- Bracket that carries a knee pad on a standing aid and lets a carer set it forward or back by hand.
- Datum: the axis of an upright M8 stud, at the top of the steel seat on which the bracket slides. The seat is the floor of a channel, open above and 60 mm wide outside, which reaches 38 mm in front of the stud and 50 behind. The channel's walls stand 52 mm apart and 21 mm above the floor; the 4 mm radii at their feet leave 44 mm of it flat.
- A hand knob draws a 50 × 28 mm plate down onto the bracket.
- Travel: 60 mm in steps of 10. A 5 mm peg, 2 mm high, stands in the seat 20 mm in front of the stud and 13 mm to the side. It must fix each step.
- The bracket carries two level barrels, 18 mm in diameter, 77 and 103 mm up. Their axes lie 53 to 113 mm behind the stud over the travel.
- Side plates of the pad pass the bracket 46.6 mm apart.
- A knee pushes forward with 400 N, at worst 100 mm above the upper barrel.
- 600 a year.

The knee's push tips the bracket forward about its front tip, and the stud holds it down. So the foot is long: even at the rearmost setting it reaches 34 mm in front of the stud, which then pulls 400 N × 203 / 34 = 2,390 N.

The bracket is an L of 8 mm S355, 44 mm wide to lie flat in the channel and to pass between the pad's side plates. The foot is 138 mm long and the upright 145 mm high. The weakest section runs through the slot and an index hole, with about 240 MPa.

An 8.4 mm slot gives the 60 mm of travel, and its ends stop against the stud. Seven blind holes underneath, 5.3 mm wide and 2.5 deep, take the peg at each step, so the setting doesn't rely on friction. Being blind, they leave most of the thickness and collect no dirt from above.

The blank is laser-cut with its slot, then bent on an inside radius of 18 mm, as thick S355 wants about twice its thickness.

The part in CadQuery (millimetres):

```python
"""Knee slider. Origin at the outer corner of the bend; the foot runs to -y."""

from math import radians, tan
import cadquery as cq

CHANNEL_Z = 321
CHANNEL = (60, 25, 4)
CLAMP_Y = 184
SLIDER_W, SLIDER_T, SLIDER_R, SLIDER_Y, SLIDER_TOP, KNEE_TRAVEL = 44, 8, 18, (130, 268), 470, (-40, 20)  # the foot's tip stays 34 or more before the knob, so that it can't prise it
SLIDER_Z = CHANNEL_Z + CHANNEL[2]
KNEE_PEG, INDEX_PITCH, INDEX_HOLE = (13, 164), 10, (5.3, 2.5)  # a peg in the channel stands in one of a row of blind holes under the slider
BOLT_PLAY = 0.2


def angle_section(a, b, t, r, width):
    """A bent section: legs a along -y and b along z, outside, from the corner at the origin."""
    return (
        cq.Workplane("YZ")
        .polyline([(0, 0), (-a, 0), (-a, t), (-t, t), (-t, b), (0, b)])
        .close()
        .extrude(width / 2, both=True)
        .edges("|X").edges(cq.selectors.NearestToPointSelector((0, -t, t))).fillet(r)
        .edges("|X").edges(cq.selectors.NearestToPointSelector((0, 0, 0))).fillet(r + t)
    )


SLOT_W = 8 + 2 * BOLT_PLAY
SLIDER_SLOT = [CLAMP_Y - SLIDER_Y[1] - KNEE_TRAVEL[1] + BOLT_PLAY, CLAMP_Y - SLIDER_Y[1] - KNEE_TRAVEL[0] - BOLT_PLAY]
INDEX_HOLES = [(KNEE_PEG[0], KNEE_PEG[1] - SLIDER_Y[1] - setting) for setting in range(KNEE_TRAVEL[0], KNEE_TRAVEL[1] + 1, INDEX_PITCH)]


def index_hole():
    """Above z = 0, with the drill's point."""
    r, depth = INDEX_HOLE[0] / 2, INDEX_HOLE[1]
    return (
        cq.Workplane("XZ")
        .polyline([(0, 0), (r, 0), (r, depth), (0, depth + r * tan(radians(31)))])
        .close()
        .revolve(360, (0, 0, 0), (0, 1, 0))
    )


piece = angle_section(SLIDER_Y[1] - SLIDER_Y[0], SLIDER_TOP - SLIDER_Z, SLIDER_T, SLIDER_R, SLIDER_W)

slot = (
    cq.Workplane("XY")
    .center(0, sum(SLIDER_SLOT) / 2)
    .slot2D(SLIDER_SLOT[1] - SLIDER_SLOT[0] + SLOT_W, SLOT_W, 90)
    .extrude(SLIDER_T)
)
piece = piece.cut(slot)

hole = index_hole()
for x, y in INDEX_HOLES:
    piece = piece.cut(hole.translate((x, y, 0)))

result = piece
```
